A toothed belt inside a robot's base is tightened by sliding the motor's plate sideways. This part hangs from the fixed carrier above and holds the adjusting screw that pushes the plate.

- Datum: the carrier's underside. The carrier has a hole for an M8 × 25 cap screw from above, which reaches 14 mm below the datum.
- The motor plate is 6 mm thick, with its middle 68 mm below the datum. Its edge stands 14 mm from the hole's axis and moves 3 mm either way.
- The adjusting screw is M6 × 25 and must meet the middle of that edge squarely.
- Push: up to 400 N, steady once set.
- Dry, enclosed space; 400 needed a year.

A plain round post does the job, turned from C45 bar and blackened. It is 16 mm in diameter and 74 mm long.

The push acts 68 mm below the carrier, so the root sees 400 × 68 = 27,200 N mm. Round the M8 thread that is about 72 MPa, and the post bends by less than 0.1 mm. At 8 mm radius it still clears the plate's edge by 3 mm when the plate is fully back.

The top is tapped M8, 17 mm deep, for the 14 mm of screw that comes through the carrier. An M6 thread runs right across the post at 68 mm, which gives the adjusting screw 16 mm of engagement. The post ends 6 mm below that screw's axis.

CAD program (OpenSCAD, mm):

```openscad
// Jack post.

$fn = 96;

LEAD_IN = 0.5;
PITCH = 1.25;  // M8
POINT = 0.18;  // the height of the drill's cone, by its diameter
eps = 1;

POST = 65;
MOTOR_PLATE_THICK = 6;
JACK_D = 16;
JACK_Z = -POST - MOTOR_PLATE_THICK / 2;
JACK_END = JACK_Z - 6;

// A blind tapped hole, down from the origin, with the core drill's run-on and point.
module tapped(m, depth, pitch) {
    core = m - pitch;
    run_on = 2 * pitch;
    rotate_extrude()
        polygon([
            [0, eps],
            [m / 2, eps],
            [m / 2, -depth],
            [core / 2, -depth],
            [core / 2, -depth - run_on],
            [0, -depth - run_on - POINT * core]
        ]);
}

// A turned bar with a chamfer on each end.
module turned(d, z0, z1, edge = LEAD_IN) {
    rotate_extrude()
        polygon([
            [0, z0],
            [d / 2 - edge, z0],
            [d / 2, z0 + edge],
            [d / 2, z1 - edge],
            [d / 2 - edge, z1],
            [0, z1]
        ]);
}

difference() {
    turned(JACK_D, JACK_END, 0);

    tapped(8, 17, PITCH);

    // M6 cross hole, right through
    translate([0, 0, JACK_Z])
        rotate([0, 90, 0])
            cylinder(d = 6, h = JACK_D + 2 * eps, center = true);
}
```
